Under a machine's table, 25 motor and sensor leads run from the electrical cabinet to a point where they part. They need support on the way.

- Fixing: two posts with flat faces in one vertical plane. Four M5 threads at one height, at 0, 50, 550 and 600 mm along. This plane and the first thread are the datum.
- Bundle: 56 mm wide and 26 high, its middle 36 mm from the plane and 27 below the threads.
- Support it from 55 mm before the first thread to 755 mm after it. There 16 of the leads turn away, toward the posts' side, and the rest run on.
- Weight of the leads: under 2 kg. They don't move.
- A fitter must lay the leads in from above, and reach the screws with a straight key from the open side.
- Workshop air; 60 a year.

With so little weight, access decides the section. It is a channel of 1.9 mm DC01 sheet, 72 mm wide and 810 long, open at the top and both ends. Inside it is 68 mm wide, which leaves about 6 mm on either side of the bundle.

The two walls differ in height. The one against the posts rises 58 mm above the floor and has four 5.5 mm holes at 45 mm. The outer wall stops at 30 mm, so a key passes over it straight to the screws. A wall as high as the first would block them. 30 mm still holds the bundle in.

The floor lies 45 mm below the screws, 5 mm under the bundle's place. The leads settle onto it, which brings their top 4 mm below the outer wall's edge, and it carries them along the whole run. Two bends make the piece from one laser-cut blank, and powder coating protects it. The leads pass over both its ends, and 16 of them bend round one, where a sharp cut edge could cut into the insulation. So the edges at both ends are rounded to 0.5 mm, on the flat blank, before it is folded and coated.

CAD program (build123d, mm):

```python
"""Trough. x = 0 is the posts' plane, z = 0 the top of the floor, and y runs along the leads; the first thread is at (0, -575, 45)."""

import math
from build123d import *

X, Y, Z = Vector(1, 0, 0), Vector(0, 1, 0), Vector(0, 0, 1)
SIDES = (-1, 1)
CUT = Mode.SUBTRACT
TRAY_T = 1.9
CLEAR = {3: 3.4, 4: 4.5, 5: 5.5, 6: 6.6, 8: 9}
TABLE_L = 1900
MIDDLE = TABLE_L / 2
POSTS_Y = {-1: (400, MIDDLE), 1: (MIDDLE,)}
POST_HOLE = 25
POST_SCREWS = [y + s * POST_HOLE for y in POSTS_Y[-1] for s in SIDES]
TROUGH_Y = (320, 1130)
TROUGH_W = 72
TROUGH_HOLE = 45
TROUGH_EDGE = 0.5  # radius of the edges at both ends, rounded before folding


def at(point, z=Z, x=None):
    return Plane(Vector(point), x_dir=x or (Y if abs(Vector(z).X) > 0.999 else X - Vector(z) * Vector(z).X), z_dir=z).location


def bosses(points, way, d, length, mode=Mode.ADD):
    with Locations(*(at(p, way) for p in points)):
        Cylinder(d / 2, length, align=(Align.CENTER, Align.CENTER, Align.MIN), mode=mode)


def holes(points, way, d, depth):
    bosses(points, way, d, depth, CUT)


def outline(points, radius=0):
    """A sketch through the points; a third number rounds that corner."""
    with BuildSketch() as sketch:
        Polygon(*(p[:2] for p in points), align=None)
        radii = {tuple(p[:2]): p[2] if len(p) > 2 else radius for p in points}
        for r in sorted(set(radii.values()) - {0}):
            fillet([v for v in sketch.vertices() if any(radii[p] == r and math.dist(p, (v.X, v.Y)) < 1e-4 for p in radii)], r)
    return sketch.sketch


def prism(sketch, way, reach, mode=Mode.ADD):
    """Extrudes a sketch along X (drawn in y, z), Y (drawn in x, z) or Z (drawn in x, y)."""
    plane = Plane.YZ if way == X else Plane.XZ if way == Y else Plane.XY
    extrude(Pos(way * reach[0]) * (plane * sketch), reach[1] - reach[0], dir=way, mode=mode)


def beside(line, distance):
    """A polyline moved to its left."""
    points = [Vector(p) for p in line]
    normals = [Z.cross(b - a).normalized() for a, b in zip(points, points[1:])]
    return [tuple(p + (m + n) * (distance / (1 + m.dot(n))))[:2] for p, m, n in zip(points, normals[:1] + normals, normals + normals[-1:])]


def folded(line, t, radius=1.25):
    """The section of a sheet that lies to the left of a polyline; the bends' inner radius counts in thicknesses."""
    points = [Vector(p) for p in line]
    turns = [0, *(math.copysign(1, (b - a).cross(c - b).Z) for a, b, c in zip(points, points[1:], points[2:])), 0]
    near = [(*p, abs(k) * t * (radius + (1 + k) / 2)) for p, k in zip(line, turns)]
    far = [(*p, abs(k) * t * (radius + (1 - k) / 2)) for p, k in zip(beside(line, t), turns)]
    return outline(near + far[::-1])


with BuildPart() as piece:
    prism(folded([(0, 58), (0, -TRAY_T), (TROUGH_W, -TRAY_T), (TROUGH_W, 30)], TRAY_T), Y, [y - MIDDLE for y in TROUGH_Y])
    holes([(0, y - MIDDLE, TROUGH_HOLE) for y in POST_SCREWS], X, CLEAR[5], TRAY_T)
    for end in (0, -1):  # the leads pass over these edges
        fillet(piece.edges().group_by(Axis.Y)[end], TROUGH_EDGE)

result = piece.part
```
